- A small box of stainless sheet closes off the contacts of an emergency stop button behind a clear pane. Four of these parts, one near each corner, draw the box to the pane and set how far its gasket is squeezed. 24 a year.
- Datum: the pane's inner face.
- The floor of the box, on which the part stands, has its inner face 68.1 away.
- The walls of the box end 3.5 short of the pane. The foam gasket there is 5 thick when free and should be squeezed by about 30 %.
- An M6 × 16 screw comes through the pane, polycarbonate 6.35 thick, with a 1 mm sealing washer, 6.7 × 11, under its head.
- The box's walls stand 16 from the part's axis, and the gasket's inner edge 11.
- Load: the gasket's push only. Wet, washed daily.

Length is the one size that matters. At 68.1 mm the stud touches the pane just as the gasket has shrunk from 5 to 3.5 mm, which is 30 %. The screw can then be tightened against the stud without crushing the foam or bowing the pane. Give it only about 1 N m: that pulls with 1 / (0.2 × 0.006) = 830 N, or 14 MPa on the 60 mm² of pane under the washer. The 7 N m that a stainless M6 can take would press with nearly 100 MPa, and polycarbonate yields at about 60.

I saw it from 12.7 mm round bar in 304 stainless, which welds to the box without mixing metals. The radius of 6.35 mm leaves nearly 5 mm to the gasket and almost 10 mm to the walls, enough for the weld.

The free end is tapped M6, 14 mm deep. The screw has 16 - 6.35 - 1 = 8.65 mm left for it, so it never bottoms. The thread is blind, but that doesn't keep the box dry: water that gets past the screw's head can creep between the stud's end and the pane, inside the gasket. Only the sealing washer stops it, so it must never be left out.

The model, in build123d:

```python
"""Stop box stud. It stands on the box's floor at z = 0; its tapped end, at z = 68.1, meets the pane's inner face, the brief's datum."""

from build123d import *

SHEET = 1.9
BAR_13 = 12.7
PITCH = {4: 0.7, 5: 0.8, 6: 1, 8: 1.25, 10: 1.5, 12: 1.75, 12.7: 1.27, 14: 2, 20: 2.5}
STOP_BOX_DEPTH = 70
UP = (0, 0, 1)
ON, UNDER = (Align.CENTER, Align.CENTER, Align.MIN), (Align.CENTER, Align.CENTER, Align.MAX)


def at(origin=(0, 0, 0), z=UP, x=None):
    """A place: its origin, and the ways in which its z and x point."""
    return Location(Plane(origin, x_dir=x, z_dir=z))


def bores(d, depth, points, out):
    with Locations(*[at(p, out) for p in points]):
        Cylinder(d / 2, depth, align=UNDER, mode=Mode.SUBTRACT)


def tapped(d, depth, points, out, run_out=3):
    """Blind threads, drilled so many pitches deeper."""
    bores(d, depth, points, out)
    bores(round(d - PITCH[d] + 0.001, 1), depth + run_out * PITCH[d], points, out)


d = BAR_13
length = STOP_BOX_DEPTH - SHEET
thread = 6
depth = 14

with BuildPart() as bar:
    Cylinder(d / 2, length, align=ON)
    tapped(thread, depth, [(0, 0, length)], UP)

result = bar.part
```
